A photoresist pump refills through a 4 x 3 mm line from its supply valve, under vacuum of at most 0.07 MPa, with resist of up to 80 mPa·s at about 0.5 mL/s. The datum is the sleeve tip at the pump, where the line leaves toward the port end of the case; the valve's sleeve tip lies 5 mm nearer that end and 137.5 mm higher, and there the line leaves the opposite way, while a vent valve's side stands 21 mm toward the port end at heights of 83 to 107 mm and another tube passes 34 mm the other way. The filter's feed tube, also 4 mm thick, lies in the plane of both joints: it rises 8 mm the other way to a height of 108.5 mm, then slopes up to 127.5 mm at 54 mm that way. Both joints have sleeves with a 4.6 mm bulge, gripped over 6 mm, and nuts 16 mm long that draw back along the line for fitting; resist solvents fill it all year, and yearly demand is 1,000.

Its two ends point in opposite directions, so the tube must turn back on itself between them. PFA resists the solvents and can be bent hot to a shape that stays.

There are three bends of 10 mm radius. From the valve the tube runs straight for 23 mm, then makes a U-turn of about 166°. The loop ends about 4 mm short of the tube beyond it, and leans toward the front of the case to pass the feed tube with about 1.7 mm to spare. A second bend of 63° sends it down past the vent valve, which it clears by about 3 mm. The third, of 103°, turns it into the pump's joint with 22 mm of straight tube. The straight ends give each 16 mm nut room to draw back while the tube's ends are widened over 6 mm for the sleeves.

The line is about 224 mm long. At 80 mPa·s and 0.5 mL/s its 3 mm bore costs 128 x 0.08 x 0.224 x 0.5e-6 / (π x 0.003⁴) = 4.5 kPa, a small part of the 70 kPa of vacuum.

The model, in CadQuery:

```python
"""Suction tube. The origin is the sleeve tip at the valve, with x toward the port end and z up; the brief's datum, the sleeve tip at the pump, lies at (-5, 0, -137.5)."""

from math import radians, sin, tan
import cadquery as cq

FRAME_T = 1.5
TUBE, TUBE_BORE, SHANK, NUT_L, NUT_END = 4, 3, 4.5, 16, 1.5  # 4 x 3 tube, M9 x 1
NOSE_ANGLE = 30
SLEEVE_GRIP = 6
SLEEVE_TIGHT = 0.08
TUBE_THINNING = 0.75
TUBE_PINCH = 0.25  # the share of the tube's wall by which a nut pinches it
WAIST_Z, BULGE_H, WAIST_TIGHT = -2.4, 0.3, 0.2
GAUGE_T = 1.5
IN_TIP = (274.5, -12.5, 159)
TUBE_BEND_R = 10  # each tube runs straight for 22 or more behind its sleeves, so that the nuts draw back for flaring and fitting
SUCTION_LOOP_X, SUCTION_KNEE, SUCTION_FOOT_X = 104, (211, -18, 132), 236
VALVE_X = 234
VALVE_W = 23
PUMP_X = 142
PUMP_W = 78
FOOT_T = 7
HEAD_PORT_Z = -8.5
HEAD_PORT_R = 26
PUMP_Y, PUMP_Z = IN_TIP[1] - HEAD_PORT_Z, FRAME_T + FOOT_T + PUMP_W / 2
NIPPLE_HEX_L = 4


def make_up():
    """How far a nut goes from finger-tight, as drawn, until it has pinched the tube: a quarter turn on a 4 mm tube."""
    return TUBE_PINCH * (TUBE - TUBE_BORE) / 2 / sin(radians(NOSE_ANGLE))


def nipple_length():
    """From the tip of the sleeve to the shoulder, inside the case. A gauge ring's room stays free, so a nut bears on its tube alone and can be retightened."""
    return NUT_L - NUT_END + make_up() + GAUGE_T


def bell_d():
    """Across the tube where it is stretched over the sleeve."""
    return SHANK + (TUBE - TUBE_BORE) * TUBE_THINNING


def on_nose(d):
    """The corner at which the sleeve's nose has grown to d."""
    return d / 2, (TUBE_BORE - d) / 2 / tan(radians(NOSE_ANGLE))


def on_shoulder(d):
    """Likewise outside the tube, where the nut bears."""
    return d / 2, (TUBE - TUBE_BORE) / 2 * tan(radians(NOSE_ANGLE / 2)) + (TUBE - d) / 2 / tan(radians(NOSE_ANGLE))


def waist(d):
    """The seat behind a bulge of this diameter, where the tube shrinks in again."""
    return [(d / 2 - BULGE_H, WAIST_Z), (d / 2 - BULGE_H, -SLEEVE_GRIP)]


def plain_tube(points):
    edges, here = [], points[0]
    for before, corner, after in zip(points, points[1:], points[2:]):
        back, ahead = (before - corner).normalized(), (after - corner).normalized()
        half = back.getAngle(ahead) / 2
        bend_start = corner + back * (TUBE_BEND_R / tan(half))
        bend_middle = corner + (back + ahead).normalized() * (TUBE_BEND_R / sin(half) - TUBE_BEND_R)
        bend_end = corner + ahead * (TUBE_BEND_R / tan(half))
        edges += [cq.Edge.makeLine(here, bend_start), cq.Edge.makeThreePointArc(bend_start, bend_middle, bend_end)]
        here = bend_end
    edges.append(cq.Edge.makeLine(here, points[-1]))
    path = cq.Wire.assembleEdges(edges)
    section = cq.Plane(points[0], cq.Vector(0, 1, 0), (points[1] - points[0]).normalized())
    return cq.Workplane(section).circle(TUBE / 2).circle(TUBE_BORE / 2).sweep(path)


NIPPLE_TIP = NIPPLE_HEX_L + nipple_length()
PUMP_TIP = (PUMP_X + PUMP_W / 2 + NIPPLE_TIP, PUMP_Y + HEAD_PORT_Z, PUMP_Z - HEAD_PORT_R)
SHORT_REACH = VALVE_W / 2 + nipple_length()
SUCTION_ROUTE = [(VALVE_X - SHORT_REACH, *IN_TIP[1:]), (SUCTION_LOOP_X, *IN_TIP[1:]), SUCTION_KNEE,
                 (SUCTION_FOOT_X, IN_TIP[1], PUMP_Z - HEAD_PORT_R), PUMP_TIP]

across, closer = bell_d(), WAIST_TIGHT - SLEEVE_TIGHT
points = [cq.Vector(*corner) - cq.Vector(*SUCTION_ROUTE[0]) for corner in SUCTION_ROUTE]
start, crest = on_shoulder(TUBE), on_nose(SHANK)
ends = [cq.Plane(tip, cq.Vector(0, 1, 0), (inner - tip).normalized())
        for tip, inner in ((points[0], points[1]), (points[-1], points[-2]))]
bell = (
    cq.Workplane("XZ")
    .polyline([(TUBE_BORE / 2, start[1]), (TUBE_BORE / 2, 0), crest, *waist(SHANK - closer),
               *reversed(waist(across - closer)), (across / 2, crest[1]), on_shoulder(across), start])
    .close()
    .revolve(360, (0, 0), (0, 1))
)
first, last = [end.origin + end.zDir * start[1] for end in ends]
tube = plain_tube([first, *points[1:-1], last])
for end in ends:
    tube = tube.union(cq.Workplane(obj=bell.val().moved(cq.Location(end))))

result = tube
```
